- The part carries one rotor of a toy drone, spinning at up to 18,500 rpm, and passes its lift to the frame.
- Datum: outer face of the lower bush, z up.
- Two oiled sintered bronze bushes, bore 1.5 mm, each 2 mm long; their outer faces are at z 0 and 8.0. The lower flange is 3.3 mm across.
- A nylon gear is pressed on from above: blind bore 1.16 mm, 2.35 mm deep, with its lower face at z 8.15 when the rotor stands mid-float. Total end float 0.35 mm, of which 0.2 is upward.
- Room under the lower bush: 3.9 mm across, 1.4 mm deep.
- Lift 0.37 N. Tooth force 0.5 N at z 9.4, 1.9 N if the rotor is blocked. The propeller sits on flats on the gear, which drives it directly: the press fit takes the lift and the bushes' friction, under 0.2 mN m, and up to 7 mN m only if the shaft seizes in a bush.
- No seals; damp air.
- 400,000 a year.

Lift pulls this shaft upward, so the simplest thrust bearing is a head under the lower bush. A headed pin is what cold heading makes fastest from wire, and 420 stainless can then be hardened and ground for the bronze while standing up to damp.

The journal is 1.47 mm, for 0.03 mm of play. The head is 2.7 mm across and 0.6 mm thick: it stays inside the 3.3 mm flange and leaves at least 0.45 mm of the room below. Its pressure is 0.37 / 4.0 = 0.09 MPa.

At the top of the upper bush the shaft cones down to 1.2 mm, so the gear's end passes both bores during assembly. That end is 0.04 mm over the gear's bore and gets a knurl, which is not drawn: the press holds the lift, and the knurl keeps the gear from turning on the shaft. Bending there is slight: 1.9 N × 1.25 mm / 0.17 mm³ = 14 MPa when blocked. The tip, 10.7 mm above the head's face, is chamfered to start the press.

The part in CadQuery (millimetres):

```python
"""Rotor shaft. The lower bush's outer face, z 0 in the brief, is at z 16.4 here."""

import cadquery as cq

THRUST_Z = 24.55
BUSH_BORE = 1.5
SHAFT_D, SHAFT_END_D, SHAFT_HEAD_D, SHAFT_HEAD_H, SHAFT_Z = BUSH_BORE - 0.03, 1.2, 2.7, 0.6, (16.2, 26.9)
LEAD_IN = 0.3


def shaft_profile(journal=SHAFT_D):
    (z0, z1), r, end, head = SHAFT_Z, journal / 2, SHAFT_END_D / 2, SHAFT_HEAD_D / 2
    return [(0, z0 - SHAFT_HEAD_H), (head - 0.2, z0 - SHAFT_HEAD_H), (head, z0 - SHAFT_HEAD_H + 0.2), (head, z0), (r, z0),
            (r, THRUST_Z - 0.15), (end, THRUST_Z), (end, z1 - LEAD_IN), (end - 0.15, z1), (0, z1)]


def make_shaft():
    """Hardened, and ground where it runs. Its head bears on the lower bush and carries the rotor's lift. The knurl on its thin end is not drawn"""
    return cq.Workplane("XZ").polyline(shaft_profile()).close().revolve(360, (0, 0), (0, 1))


result = make_shaft()
```
